Dirty water must not slip round the edge of a filter panel, and the panel must not drop out when its holder is lifted. Datum: the panel's centre and its clean face, z toward the dirty side, in mm.

- The panel is 300 x 170. Its full-size edge is 1.8 thick; above that the edge steps in by 3, up to z = 17.
- It slides into a pocket along its 170 side, top edge first. The gap at both ends of the panel's length is 0.3 at the top, growing by 0.5° to 1.8 at the foot. The gap at the top edge is 0.3, and the pocket's upper corners have 1 radius.
- The foot stands on soft sponge.
- Pressure is about 2 kPa, from the dirty side.
- Holds a wet panel of 0.5 kg by itself.
- The owner takes the panel out by hand.
- Chlorinated water up to 30 °C.
- 60,000 a year.

The gap changes sixfold down the pocket, so a solid ring can't fill it. I use a thin lip instead: 8 mm high and 1 mm thick, flaring out from a band that stretches into the panel's step. Its tip follows the pocket's 0.5° slope and stands 0.4 mm proud of the walls and the ceiling, so the squeeze is about equal all round. At the foot it presses into the sponge.

The lip points to the dirty side. The 2 kPa gets behind it and pushes it harder against the wall, so the seal tightens as the filter clogs.

Its upper corners are rounded to suit the pocket, and the lower ones are square to close on the sponge.

EPDM stands chlorine and keeps its spring. The lip alone, though, doesn't hold the panel. Bending its 6 mm of free height by 0.4 mm takes about 0.002 N per mm in rubber of 4 MPa, so the two end walls feel 0.6 N together, and friction stays under 1 N against the panel's 5 N of wet weight. So each end has a solid rubber pad across the lip's groove, 10 mm below the panel's top edge: 4 mm long, 8 mm high and 0.5 mm proud of the pocket's wall. Squeezed by 13%, each pad presses with about 20 N, and at a friction of 0.5 the two hold about 20 N, which a test must confirm. The owner's hand overcomes that easily.

Rubber of this length can come out 1 mm or more off, so a band only 0.1 mm a side smaller than the panel's step could sit loose. I draw the seal as it is moulded, 2% small, by 6 mm in length and 3.4 mm in height, so that it really stretches and grips. Its section keeps its full size, so on the panel the lip and the pads stand as far proud as given above. The seal is pressed from a weighed charge.

CAD program (build123d, mm):

```python
"""Panel seal. Stretched round a panel. Its lip follows the pocket's draft, bears on the end walls, the ceiling and the sponge under the foot, and points to the dirty side, so that
the flow presses it tighter. A solid pad at each end keeps the panel in the pocket. Drawn as moulded, 2% smaller than the panel."""

import math
from build123d import *

DRAFT = 0.7
CORNER_R = 1  # of inside corners
PANEL_LENGTH = 300
PANEL_HEIGHT = 170
PANEL_FLOOR = 1.8
PANEL_PLAY, PANEL_REBATE, LIP_HEIGHT, LIP_THICKNESS, LIP_PRESS = 0.3, 3, 8, 1, 0.4
SEAL_SHRINK = 0.02  # how much smaller than the panel it is moulded, so that it stretches; its section keeps its full size
PAD_LENGTH, PAD_DROP, PAD_PRESS = 4, 10, 0.5  # drop: from the panel's top edge; press: how far proud of the pocket's wall
LID_Z = 22
LID_WALL = 2.6
LID_TOP = LID_Z + LID_WALL
FOAM_THICKNESS = 3
FRAME_WALL = 2.2
FRAME_DRAFT = 0.5
PANEL_Z = LID_TOP + FOAM_THICKNESS + PANEL_HEIGHT / 2
FRAME_TOP = PANEL_Z + PANEL_HEIGHT / 2 + PANEL_PLAY + FRAME_WALL
CUT = Mode.SUBTRACT


def slope(degrees):
    return math.tan(math.radians(degrees))


def mirrored(half):
    """The corners of a symmetric outline, from those of its right half."""
    return [*half, *((-u, *rest) for u, *rest in half[::-1])]


def rectangle(u0, u1, v0, v1, radius=0):
    return [(u0, v0, radius), (u1, v0, radius), (u1, v1, radius), (u0, v1, radius)]


def outline(corners, inset=0.0):
    """A face through corners (u, v, radius) that run anticlockwise, drawn in by inset."""
    points, bends = [Vector(u, v) for u, v, _ in corners], []
    for k, (point, (*_, radius)) in enumerate(zip(points, corners)):
        a, b = (point - points[k - 1]).normalized(), (points[(k + 1) % len(points)] - point).normalized()
        turn = math.atan2(a.cross(b).Z, a.dot(b))
        point += Vector(0, 0, 1).cross(a + b) * (inset / (1 + a.dot(b)))
        reach = max(radius - math.copysign(1, turn) * inset, 0.3) * math.tan(abs(turn) / 2) if radius else 0
        bends.append((point - a * reach, a, point + b * reach))
    edges = []
    for k, (start, heading, end) in enumerate(bends):
        edges.append(Edge.make_line(bends[k - 1][2], start))
        if start != end:
            edges.append(Edge.make_tangent_arc(start, heading, end))
    return Face(Wire(edges))


def prism(corners, z0, z1, draft=DRAFT, inset=0.0, on=Plane.XY):
    """An outline drawn from z0 to z1, narrowing by the draft."""
    if not draft:
        return Solid.extrude(on.offset(z0) * outline(corners, inset), on.z_dir * (z1 - z0))
    ends = (0, z0), (abs(z1 - z0) * slope(draft), z1)
    return Solid.make_loft([on.offset(z) * outline(corners, inset + lean).outer_wire() for lean, z in ends], ruled=True)


def pad(corners, z0, z1, mode=Mode.ADD, **how):
    """Adds a drafted pad or rib to the part, or cuts a pocket."""
    add(prism(corners, z0, z1, **how), mode=mode)


def pocket_end(z):
    """Where the pocket's drafted end wall lies at that height over the ground (the panel's centre is at PANEL_Z)."""
    return PANEL_LENGTH / 2 + PANEL_PLAY + (FRAME_TOP - z) * slope(FRAME_DRAFT)


short = SEAL_SHRINK * PANEL_LENGTH / 2  # at each end
x, y, top = PANEL_LENGTH / 2 - short, (1 - SEAL_SHRINK) * PANEL_HEIGHT / 2, PANEL_FLOOR + LIP_HEIGHT
band, high = rectangle(-x, x, -y, y, 4), y + PANEL_PLAY + LIP_PRESS
radii = 0, CORNER_R + LIP_PRESS  # square on the sponge, round under the ceiling
tip = mirrored([(pocket_end(PANEL_Z + v) - short + LIP_PRESS, v, r) for v, r in zip((-high, high), radii)])
heel = mirrored([(x - 0.4, v, r) for v, r in zip((0.4 - y, y - 0.4), radii)])

def flare(inset):
    return Solid.make_loft([Plane.XY.offset(z) * outline(corners, inset).outer_wire() for corners, z in ((heel, PANEL_FLOOR), (tip, top))], ruled=True)

with BuildPart() as part:
    add(flare(0))
    add(flare(LIP_THICKNESS).split(Plane.XY.offset(PANEL_FLOOR + 2)), mode=CUT)
    pad(band, PANEL_FLOOR, top, inset=PANEL_REBATE - 1, draft=1)
    pad(band, PANEL_FLOOR, top, CUT, inset=PANEL_REBATE, draft=0.5)
    middle = y - PAD_DROP
    inner, outer = x - PANEL_REBATE + 0.5, pocket_end(PANEL_Z + middle) - short + PAD_PRESS
    for way in -1, 1:  # solid pads across the lip's groove, whose friction holds the panel
        pad(rectangle(*sorted((way * inner, way * outer)), middle - PAD_LENGTH / 2, middle + PAD_LENGTH / 2), PANEL_FLOOR, top, draft=0)

result = part.part
```
